Top skin of a laboratory pump's console: it shows the keys, passes the finger's push to the switches and keeps spills out. Datum is the centre of its recess, with x to the right and y away from the user.

- Recess in the case: 84.6 × 90.6 mm, corners 10.3 mm, 0.3 mm deep.
- A clear pane of 70 × 30 mm, centred at (0, 19), lies flush with the recess floor. At least 60 × 20 mm of it stays visible, and its edges must be sealed.
- Six switch stems, 3.5 mm across: menu at (-22.5, -31.5), start at (14, -22), and four more 11 mm from start in both x and y.
- The stems end 0.5 mm above the recess floor, travel 0.25 mm and need 1.6 N. There should be no idle gap.
- Keys must be found by touch.
- Wiped with water and ethanol.
- Yearly need: 2,000.

Polyester bears ethanol and flexes without cracking, so the film is 0.25 mm PET. Adhesive tape 0.05 mm thick, left out under the keys and the window, holds it and seals it to the case and the pane. Film and tape together fill the 0.3 mm recess, so the film lies flush with the case; at 0.28 mm it would stand 0.03 mm out, where a cloth can catch its edge. At 84 × 90 mm it has 0.3 mm of room all round.

The keys are embossed 0.45 mm high over a heated tool, with 45-degree flanks so that the film is not torn. On the tape, that height brings their undersides exactly onto the stems and leaves no idle gap; 0.5 mm would clear the stems by 0.05 mm.

Menu is a 17 mm square of its own. Start is a 14 mm square turned on its corner, in the middle of a 36 mm block. Gaps of 2 mm split the rest of the block into four keys, which a finger can tell apart.

The window is 62 × 22 mm, so the film laps the pane by 4 mm on every side and seals it. Window and outline are punched with a steel-rule die after embossing, so that they sit true to the keys.

The part in CadQuery (millimetres):

```python
"""Keypad film. The brief's datum is at x = 0, y = 136.5 here; z = 0 is the film's underside."""

import cadquery as cq

KEYPAD = (84, 90)
KEYPAD_Y = 136.5
KEYPAD_R = 10
FILM, EMBOSS = 0.25, 0.45  # on 0.05 tape: flush with the case, keys on the stems
WINDOW = (62, 22)
WINDOW_Y = 155.5
WINDOW_R = 1.5
MENU_KEY, CLUSTER, CLUSTER_SIZE = (-22.5, 105), (14, 114.5), 36


def key_faces():
    """The menu key, and a cluster of four keys round a start key."""
    cluster = (
        cq.Sketch()
        .rect(CLUSTER_SIZE, CLUSTER_SIZE)
        .vertices()
        .fillet(2)
        .reset()
        .rect(CLUSTER_SIZE, 2, mode="s")
        .rect(2, CLUSTER_SIZE, mode="s")
        .rect(18, 18, angle=45, mode="s")
    )
    start = cq.Sketch().rect(14, 14, angle=45).vertices().fillet(1).reset()
    menu = cq.Sketch().rect(17, 17).vertices().fillet(2).reset()
    return [
        cluster.moved(cq.Location(cq.Vector(*CLUSTER, 0))),
        start.moved(cq.Location(cq.Vector(*CLUSTER, 0))),
        menu.moved(cq.Location(cq.Vector(*MENU_KEY, 0))),
    ]


def keypad_blank():
    window = (
        cq.Workplane("XY", origin=(0, WINDOW_Y, 0))
        .rect(*WINDOW)
        .extrude(FILM)
        .edges("|Z")
        .fillet(WINDOW_R)
    )
    return (
        cq.Workplane("XY", origin=(0, KEYPAD_Y, 0))
        .rect(*KEYPAD)
        .extrude(FILM)
        .edges("|Z")
        .fillet(KEYPAD_R)
        .cut(window)
    )


keys = cq.Workplane("XY").placeSketch(*key_faces()).extrude(EMBOSS, taper=45)

film = keypad_blank().union(keys.translate((0, 0, FILM))).cut(keys)

result = film
```
